One upright piece carries the whole robot head. Datum: carriage centre; (x, y up), mm. Pins are 4 mm.

Behind:
- carriage: M5 (±40, ±49.5), pins (10, ±49.5)
- chain shelf: M5 (±6.5, 132.6)
- reservoir: M4 (0 and 58, 208)
- connector: shell 55.4 x 8 at (−27, 318), M3 at ±31.75

In front:
- 15 mm rail on x = −25: M4 at y = −9, 51, 111, 171; side pins x = −34.5, y = −9, 171. Its blocks, 34 wide, pass 4.3 mm off the face.
- screw support: M5 (19 and 47, 109), pins x = 12, 54
- motor plate: M5 (19 and 47, 169), pins x = 26, 40
- switch: M3 (−48.75, 231 ± 7.5), plug behind

Edges:
- floor at y = −57: M4 x = −30, −15, 0, 30; pins ±50
- cover, 127 inside, to y = 336: M3 y = −47, 33, 118, 293

Leads pass at (−25, 278). Overrun on floor: about 2 kN down, 48 mm ahead. 30 yearly.

Rail, screw and motor must stay in line, so they share one face of one milled plate: 6061-T6, 127 x 393 x 10 mm, anodised.

Ten millimetres lets the M4 threads for the floor enter the lower edge with 3 mm of metal on either side. It is also strong enough: an overrun gives 2,000 x 53 = 106 N m about the plate's mid-thickness, and at the lower carriage screws about 104 mm of width remain, so the stress is about 61 MPa.

The carriage screws enter from the front. Their heads are sunk 5 mm, because a rail block passes over one of them with only 4.3 mm to spare. Pins for rail, screw support, motor plate and floor are pressed into this plate; the carriage's own pins slide into it.

A 24 x 42 mm window with 6 mm corners passes the leads and tubes. Smaller windows serve the connector and the switch's plug. The cross holes in the edges are drilled in a jig.

The model, in build123d:

```python
"""Back plate. x and y start at the carriage's centre, y up; z points to the front from the plate's rear face."""

import math
from build123d import *

UP = (0, 0, 1)
DOWN = (0, 0, -1)
FRONT = (0, -1, 0)
BACK = (0, 1, 0)
BOTH = (-1, 1)
HANGING = (Align.CENTER, Align.CENTER, Align.MAX)
PITCH = {3: 0.5, 4: 0.7, 5: 0.8, 6: 1, 8: 1.25}
CORE = {3: 2.5, 4: 3.3, 5: 4.2, 6: 5, 8: 6.8}
CLEAR = {3: 3.4, 4: 4.5, 5: 5.5, 6: 6.6, 8: 9}
HEADS = {"Cap": {3: (5.5, 3, 2.5), 4: (7, 4, 3), 5: (8.5, 5, 4), 6: (10, 6, 5), 8: (13, 8, 6)},
         "Button": {3: (5.7, 1.65, 2), 4: (7.6, 2.2, 2.5), 5: (9.5, 2.75, 3), 6: (10.5, 3.3, 4)}}
DOWEL_D = 4
DOWEL_PRESS = 3.98
DOWEL_SLIP = 4.02
DOWEL_DEPTH = 8
LEAD_IN = 0.4
SHEET = 1.5
RAIL_W = 15
RAIL_PITCH = 60
BLOCK_X = 40
SENSOR_HOLES = 15
SENSOR_WAY = (7, 19, 3.4)
BUFFER_L = 20
BEAM_Z = 1322
BEAM_H = 104
BEAM_TOP = BEAM_Z + BEAM_H / 2
PAD_SCREWS, PAD_DOWELS = [(sx * BLOCK_X, sy * 49.5) for sx in BOTH for sy in BOTH], [(10, s * 49.5) for s in BOTH]
CHAIN_H = 20
CHAIN_PITCH = 25
CHAIN_BEND = 6
CHAIN_Z = BEAM_TOP + CHAIN_H / 2
CHAIN_HIGH = CHAIN_Z + CHAIN_PITCH / math.sin(math.pi / 2 / CHAIN_BEND)
HEAD_W = 130
HEAD_LOW = 1257
HEAD_TOP = 1660
PLATE_T = 10
HEAD_FLOOR_T = 8
PLATE_W = HEAD_W - 2 * SHEET
PLATE_LOW = HEAD_LOW + HEAD_FLOOR_T
PLATE_TOP = HEAD_TOP - 2
HEAD_SCREWS, HEAD_FLOOR_DOWELS = (1275, 1355, 1440, 1615), (-50, 50)
HEAD_FLOOR_SCREWS = (-30, -15, 0, 30)  # class 10.9, closer together behind the buffer that takes the overrun, on the floor at x = -25
WINDOW_W, WINDOW_H, WINDOW_R, WINDOW_Z = 24, 42, 6, 1600
D_SUB_X, D_SUB_Z = -27, 1640
D_SUB_SHELL = (55.4, 8)
D_SUB_HOLES = 63.5
RESERVOIR_X = 29
RESERVOIR_Z = 1480
RESERVOIR_HOLES = 58
RESERVOIR_STRAP = 50
SHAFT_X = -25
Z_TRAVEL, Z_OVERTRAVEL, Z_AT = 100, 3, 31  # Z_AT is the slide's height in its travel as the whole head is drawn; it cancels out here
Z_RAIL_HOLES = 4
Z_RAIL_DOWEL = 90
SLIDE_W = 46
SLIDE_HALF = 65
SEAT_T = 14
EDGE_SCREW = 14
SEAT_LOW = PLATE_LOW + BUFFER_L + Z_OVERTRAVEL + Z_AT
SLIDE_Z = SEAT_LOW + SLIDE_HALF
Z_RAIL_Z = SLIDE_Z - Z_AT + Z_TRAVEL / 2
SCREW_X = 33
SUPPORT_Z = PLATE_LOW + 2 * (BUFFER_L + Z_OVERTRAVEL) + Z_TRAVEL + SEAT_T
Z_MOTOR_Z = 1496
SUPPORT_SCREW_Z, SUPPORT_DOWEL, MOTOR_PLATE_DOWEL = 6, 21, 7
FLAG_W = 16
FLAG_Z = 92
Z_SENSOR = (SHAFT_X - SLIDE_W / 2 - SHEET / 2, SLIDE_Z - Z_AT + Z_TRAVEL + FLAG_Z + FLAG_W / 2)
SHELF_T = 8
SHELF_SCREW_X = 6.5
SHELF_Z = CHAIN_HIGH - CHAIN_H / 2
SHELF_SCREW_Z = SHELF_Z - 2 * SHELF_T


def level(spots, z):
    return [(x, y, z) for x, y in spots]


def rail_holes(count):
    return [RAIL_PITCH * (k - (count - 1) / 2) for k in range(count)]


PLATE_REAR_SCREWS = [(SCREW_X + s * EDGE_SCREW, z - BEAM_Z, 0) for z in (SUPPORT_Z + SUPPORT_SCREW_Z, Z_MOTOR_Z - PLATE_T / 2) for s in BOTH]
PLATE_REAR_DOWELS = [(SCREW_X + s * x, z - BEAM_Z, 0)
                     for x, z in ((SUPPORT_DOWEL, SUPPORT_Z + SUPPORT_SCREW_Z), (MOTOR_PLATE_DOWEL, Z_MOTOR_Z - PLATE_T / 2)) for s in BOTH]
Z_RAIL_DOWELS = [(SHAFT_X - (RAIL_W + DOWEL_D) / 2, Z_RAIL_Z + s * Z_RAIL_DOWEL - BEAM_Z, PLATE_T) for s in BOTH]
D_SUB_SCREWS = [(s * D_SUB_HOLES / 2, 0) for s in BOTH]


def facing(spots, way):
    return [Plane(spot, z_dir=way).location for spot in spots]


def block(xs, ys, zs, mode=Mode.ADD):
    with Locations((sum(xs) / 2, sum(ys) / 2, sum(zs) / 2)):
        Box(abs(xs[1] - xs[0]), abs(ys[1] - ys[0]), abs(zs[1] - zs[0]), mode=mode)


def drilled(spots, way, d, depth):
    with Locations(*facing(spots, way)):
        Cylinder(d / 2, depth, align=HANGING, mode=Mode.SUBTRACT)


def seat(spots, way, d, depth):
    """A bored or reamed seat with its lead-in."""
    drilled(spots, way, d, depth)
    with Locations(*facing(spots, way)):
        Cone(d / 2, d / 2 + LEAD_IN, LEAD_IN, align=HANGING, mode=Mode.SUBTRACT)


def tapped(spots, way, m, depth, blind=False):
    drilled(spots, way, m, depth)
    if blind:
        drilled(spots, way, CORE[m], depth + 2.5 * PITCH[m])


def counterbored(spots, way, m, depth, sink):
    drilled(spots, way, CLEAR[m], depth)
    drilled(spots, way, HEADS["Cap"][m][0] + 1.2, sink)


def window(plane, width, height, radius, depth):
    with BuildSketch(plane) as opening:
        RectangleRounded(width, height, radius)
    extrude(opening.sketch, -depth, mode=Mode.SUBTRACT)


with BuildPart() as plate:
    block((-PLATE_W / 2, PLATE_W / 2), (PLATE_LOW - BEAM_Z, PLATE_TOP - BEAM_Z), (0, PLATE_T))
    window(Plane((SHAFT_X, WINDOW_Z - BEAM_Z, PLATE_T)), WINDOW_W, WINDOW_H, WINDOW_R, PLATE_T)
    counterbored(level(PAD_SCREWS, PLATE_T), UP, 5, PLATE_T, 5)
    seat(level(PAD_DOWELS, 0), DOWN, DOWEL_SLIP, PLATE_T)
    drilled(PLATE_REAR_SCREWS, DOWN, CLEAR[5], PLATE_T)
    seat(PLATE_REAR_DOWELS, DOWN, DOWEL_PRESS, PLATE_T)
    seat(Z_RAIL_DOWELS, UP, DOWEL_PRESS, PLATE_T)
    seat([(x, PLATE_LOW - BEAM_Z, PLATE_T / 2) for x in HEAD_FLOOR_DOWELS], FRONT, DOWEL_PRESS, DOWEL_DEPTH)
    window(Plane((D_SUB_X, D_SUB_Z - BEAM_Z, PLATE_T)), D_SUB_SHELL[0], D_SUB_SHELL[1] + 2, 3.4, PLATE_T)
    tapped([(D_SUB_X + x, D_SUB_Z - BEAM_Z, PLATE_T) for x, _ in D_SUB_SCREWS], UP, 3, PLATE_T)
    tapped([(RESERVOIR_X + s * RESERVOIR_HOLES / 2, RESERVOIR_Z + RESERVOIR_STRAP - BEAM_Z, PLATE_T) for s in BOTH], UP, 4, PLATE_T)
    tapped([(SHAFT_X, Z_RAIL_Z + z - BEAM_Z, PLATE_T) for z in rail_holes(Z_RAIL_HOLES)], UP, 4, PLATE_T)
    tapped([(s * SHELF_SCREW_X, SHELF_SCREW_Z - BEAM_Z, PLATE_T) for s in BOTH], UP, 5, PLATE_T)
    tapped([(Z_SENSOR[0], Z_SENSOR[1] + s * SENSOR_HOLES / 2 - BEAM_Z, PLATE_T) for s in BOTH], UP, 3, PLATE_T)
    window(Plane((Z_SENSOR[0], Z_SENSOR[1] - BEAM_Z, PLATE_T), BACK, UP), *SENSOR_WAY, PLATE_T)
    tapped([(x, PLATE_LOW - BEAM_Z, PLATE_T / 2) for x in HEAD_FLOOR_SCREWS], FRONT, 4, 10, blind=True)
    for s in BOTH:
        tapped([(s * PLATE_W / 2, z - BEAM_Z, PLATE_T / 2) for z in HEAD_SCREWS], (s, 0, 0), 3, 8, blind=True)

result = plate.part
```
